Round the rim of a crawler's wheel magnet, something must keep grit and weld spatter off the brittle, epoxy-coated surface.

- The magnet is a ring of 130 mm outside diameter and 20 mm thickness, with its poles on the flat faces.
- A steel disc of 140 mm lies on each side. Their inner faces are 20.2 mm apart, and their rims are the tread, with 1 mm chamfers.
- The part must not short the magnetism between the discs, nor touch the steel that the wheel rolls on. This may be flat, or a pipe of 305 mm with the wheel running along it.
- It is potted in place and carries only knocks.
- Seawater to 500 m.
- Number needed: twelve a year.

A steel ring here would bridge the poles, so the guard is plastic. PVC stands seawater, and thick pipe is a cheap start for turning a dozen a year.

The bore of 130.2 mm leaves 0.1 mm all round the magnet for the potting. At 19.8 mm wide the ring is narrower than the magnet, so it can't hold the discs apart.

The outside diameter is the real choice. At 136 mm the guard lies 2 mm below the tread. On a 305 mm pipe the steel bulges about 0.4 mm between the discs' edges, which still leaves 1.6 mm. The wall comes out at 2.9 mm, enough to take knocks with the magnet behind it. All four edges have 0.5 mm chamfers.

The model, in OpenSCAD:

```openscad
// Magnet guard.

$fn = 256;

LEAD_IN = 0.5;
WHEEL_D = 140;
MAGNET_T = 20;
MAGNET_D = 130;
GUARD_BELOW = 2;

outside = WHEEL_D - 2 * GUARD_BELOW;
edge = LEAD_IN;

inside = MAGNET_D + 0.2;
wide = MAGNET_T - 0.2;

// Half section of a ring, with all four corners chamfered.
module half_section(inside, outside, wide, edge) {
    r_in = inside / 2;
    r_out = outside / 2;
    polygon([
        [r_in + edge, 0],
        [r_out - edge, 0],
        [r_out, edge],
        [r_out, wide - edge],
        [r_out - edge, wide],
        [r_in + edge, wide],
        [r_in, wide - edge],
        [r_in, edge]
    ]);
}

rotate_extrude()
    half_section(inside, outside, wide, edge);
```
